This part clamps a cable inside its connector head, so that a pull never reaches the contacts. Datum: the cable's axis, x along the cable and outward, +z toward the housing's floor; mm.
- Cable: 8.6 diameter, smooth and slippery FEP jacket.
- Pull: 100 N toward +x, at up to 120 °C.
- The housing cradles the cable's +z side on four ribs, 1.2 thick and 3.4 apart, centred on x = 0.
- Two bosses, 6.2 across, end at z = -1, at y = ±8.5. They take 2.9 mm tapping screws driven toward +z.
- The screws' force must stay on the jacket even if it settles a little.
- Room: x = ±6, and down to z = -12. A cover's lug with rounded top edges fills x 3 to 11, y 10 to 16, below z = -5.5.

FEP is too slippery to hold by friction, so the saddle holds by shape. It is moulded in PPS-GF40, which stays stiff at 120 °C.

A half ring with a wall of about 3.3 mm goes round the jacket. Inside it are three blunt teeth, 3.4 mm apart, which face the gaps between the housing's ribs. They press 0.7 mm into the jacket and catch 3 × 0.38 × π × (4.3² - 3.6²) = 20 mm² of it, so 100 N gives 5 MPa. That needs a test when hot.

The ears are 4 mm thick and 25 mm long overall, with 3.2 mm screw holes. Their faces lie at z = -1.5, 0.5 mm short of the bosses, so there is travel left if the jacket settles. Corners cut off by 4 mm keep the ears clear of the cover's lug. The saddle is 11 mm wide along the cable.

The model, in CadQuery:

```python
"""Saddle."""

import cadquery as cq

WALL, PLAY = 2, 0.2
DRAFT = 1
CABLE_D = 8.6
CLEAR_D = 3.2
CABLE_Z = -11
BITE = 0.7
BITE_PITCH = 3.4
SADDLE_Z = -12.5
SADDLE_T = 3.5
SADDLE_W = 11
SADDLE_L = 25
SADDLE_PITCH = 17
EAR_T = 4
EAR_CORNER = 4  # the ears' corners clear the cover's screw lug wherever the jacket sets the saddle

# Cable saddle, about the cable's axis; its ears stand off the bosses, so the screws' whole force bears on the jacket
ears, r = SADDLE_Z - CABLE_Z, CABLE_D / 2
body = (
    cq.Workplane("YZ")
    .circle(r + SADDLE_T)
    .extrude(SADDLE_W, both=True)
    .moveTo(0, ears - EAR_T / 2)
    .rect(SADDLE_L + WALL, EAR_T)
    .extrude(SADDLE_W, both=True)
    .moveTo(0, 0)
    .circle(r + PLAY)
    .extrude(SADDLE_W, both=True, combine="cut")
)
tooth = (
    cq.Sketch()
    .push([(x, BITE - r - 1 / 2) for x in (-BITE_PITCH, 0, BITE_PITCH)])
    .trapezoid(1.6, 1, 65)
)
teeth = cq.Workplane("XY").placeSketch(tooth).revolve(360, (0, 0, 0), (1, 0, 0))
outline = cq.Sketch().rect(SADDLE_W, SADDLE_L).vertices().chamfer(EAR_CORNER)
envelope = (
    cq.Workplane("XY", origin=(0, 0, ears))
    .placeSketch(outline)
    .extrude(-(r + SADDLE_T), taper=DRAFT)
)
holes = (
    cq.Workplane("XY")
    .pushPoints([(0, -SADDLE_PITCH / 2), (0, SADDLE_PITCH / 2)])
    .circle(CLEAR_D / 2)
    .extrude(-(r + SADDLE_T))
)
saddle = body.union(teeth).intersect(envelope).cut(holes)

result = saddle
```
